An outrunner motor needs the rotating cover that joins its magnet ring, its shaft and its propeller. Heights are from the motor's mounting face. The ring is 148 mm outside and 141 mm in bore, and its top edge is at 58 mm. Its magnets end at 51 mm. The still windings inside reach 63.3 mm radius and 55 mm height. The shaft's flange, 54 mm across, has its upper face at 63 mm, with a 12.03 mm pilot above it and four M6 threads on a 40 mm circle. The propeller's hub is 76 mm across and uses the same pilot and screws.

Peak torque is 43 N m, top speed 3,500 rpm, and thrust about 550 N. The windings need air drawn past them. Spray gets in. Yearly need: 144.

Everything here must run true to one axis, so the part is turned from 6061 bar, with the ring's spigot and the pilot bore cut in one chucking. The bore is 12.00 mm, a press fit on the pilot with 0.03 mm of interference. The part is anodised against the spray, and its sizes hold after that.

The centre is a 7 mm disc between the shaft's flange at 63 mm and the propeller at 70 mm. Four clearance holes let the propeller's screws pass straight through into the flange, so thrust goes directly to the shaft, while the disc brings the ring's torque to the propeller.

At the rim a spigot reaches down from 58 to 53 mm inside the ring, with 0.02 mm of radial play for adhesive. It ends 2 mm above the magnets and clears the windings by 3 mm. At 43 N m the bond sees 610 N over some 2,000 mm², about 0.3 MPa. A shoulder above it sets the ring's height.

Six 25 mm holes at 53 mm radius lie above the windings and let the air through, outside the propeller's hub.

The model, in CadQuery:

```python
"""Bell."""

from math import cos, radians, sin
import cadquery as cq

CLEAR = {3: 3.4, 4: 4.5, 5: 5.5, 6: 6.6, 8: 9, 10: 11}
MOTOR_R = 74
HUB_H = 54
RING_BORE = 141
RING_Z = (7, HUB_H + 4)
FLANGE_Z = (HUB_H + 2, HUB_H + 9)
BELL_TOP = HUB_H + 16
BELL_VENT_R = 53
BELL_VENT_D = 25
PILOT_D = 12
PROP_BOLT_R = 20
HUB_D = 76


def polar(r, angle):
    return r * cos(radians(angle)), r * sin(radians(angle))


PROP_BOLTS = [polar(PROP_BOLT_R, a) for a in (45, 135, 225, 315)]
BELL_VENTS = [polar(BELL_VENT_R, a) for a in range(0, 360, 60)]


def bell_section():
    r, spigot, low = MOTOR_R + 1, RING_BORE / 2 - 0.02, RING_Z[1] - 5
    outside = [(spigot - 0.5, low), (spigot, low + 0.5), (spigot, RING_Z[1]), (r, RING_Z[1]), (r, BELL_TOP - 6), (r - 3, BELL_TOP - 3), (HUB_D / 2 + 1, BELL_TOP)]
    inside = [(PILOT_D / 2, BELL_TOP), (PILOT_D / 2, FLANGE_Z[1]), (spigot - 4, FLANGE_Z[1]), (spigot - 4, low)]
    return outside, inside


outside, inside = bell_section()

result = (
    cq.Workplane("XZ")
    .polyline(outside + inside)
    .close()
    .revolve(360, (0, 0, 0), (0, 1, 0))
)
for places, d in ((BELL_VENTS, BELL_VENT_D), (PROP_BOLTS, CLEAR[6])):
    result = result.faces(">Z").workplane(origin=(0, 0, BELL_TOP)).pushPoints(places).hole(d)
```
